Grip for a 6.7 kg robotic mower on wet grass and banks of 15°: that is the job of this tyre. It goes on a drive wheel of glass-filled PP and stays on it for life. Two per mower make 100,000 a year.

Datum: the wheel's middle plane and axis. The rim is 161 mm across in the middle and tapers to 160.6 mm at its edges, which lie 20 mm from the middle plane toward the mower and 18.7 mm on the outer side; the tread may be 40 mm wide. The axle must stand 94 mm above the ground. The mower's wheel arch has a radius of 104 mm.

Each wheel pushes with 14 N on the steepest bank and up to 43 N when the motor stalls. Speed is 0.3 m/s. The tyre also runs over paving, in sun and frost, and must not tear the turf.

On wet grass a smooth tyre slides on the blades, so this one bites with spikes. TPE is soft enough for paving and can be moulded straight onto the PP wheel, which saves glue and a fitting step.

A 3.5 mm band covers the rim. From it two rows of 24 spikes rise to a radius of 94 mm, 10 mm above the band. The rows are staggered by half a pitch, so a new spike meets the ground every 2π × 94 / 48 = 12 mm.

Each spike is 20 mm wide and tapers from 4 mm near its root to 1.8 mm at the tip. If one spike takes the whole 14 N, its root sees 14 × 8 / 53 mm³ = 2 MPa. At stall it will fold and pass load to its neighbours; wear needs a test.

The tool parts in the middle plane. Each half forms one row, and the spikes narrow slightly toward the edges to release. On the outer side the band runs 1.3 mm past the rim, so that half needs a ring that shuts on the rim's end and forms the band's inside there.

The model, in CadQuery:

```python
"""Tyre."""

import math
import cadquery as cq

FINE_DRAFT = 0.6  # degrees, on the band and the spikes
SIDES = (-1, 1)
WHEEL_R = 94
WHEEL_W = 40
TYRE_R, RIM_R, SPIKES, SPIKE_ROOT, SPIKE_TIP = 84, 80.5, 24, 5, 1.8


def slope(degrees):
    return math.tan(math.radians(degrees))


def turned(profile):
    """A profile (r, z) revolved about z."""
    return cq.Workplane("XZ").polyline(profile).close().revolve(360, (0, 0, 0), (0, 1, 0))


half, lean = WHEEL_W / 2, WHEEL_W / 2 * slope(FINE_DRAFT)
steps = ((TYRE_R - 1, SPIKE_ROOT + 1.5), (TYRE_R + 2, SPIKE_ROOT - 1), (WHEEL_R, SPIKE_TIP))


def tooth(g):
    return [(r - g, s * (w / 2 - g)) for s in SIDES for r, w in steps[::-s]]


tyre = turned([(RIM_R - lean, -half), (TYRE_R - lean, -half), (TYRE_R, 0), (TYRE_R - lean, half), (RIM_R - lean, half), (RIM_R, 0)])
for way, start in ((1, 0), (-1, 180 / SPIKES)):  # two staggered rows of spikes
    spike = (
        cq.Workplane("XY")
        .polyline(tooth(0)).close()
        .workplane(offset=way * half)
        .polyline(tooth(lean)).close()
        .loft(ruled=True)
        .val()
    )
    row = cq.Workplane("XY").polarArray(0, start, 360, SPIKES).eachpoint(lambda loc: spike.moved(loc))
    tyre = tyre.union(row)

result = tyre
```
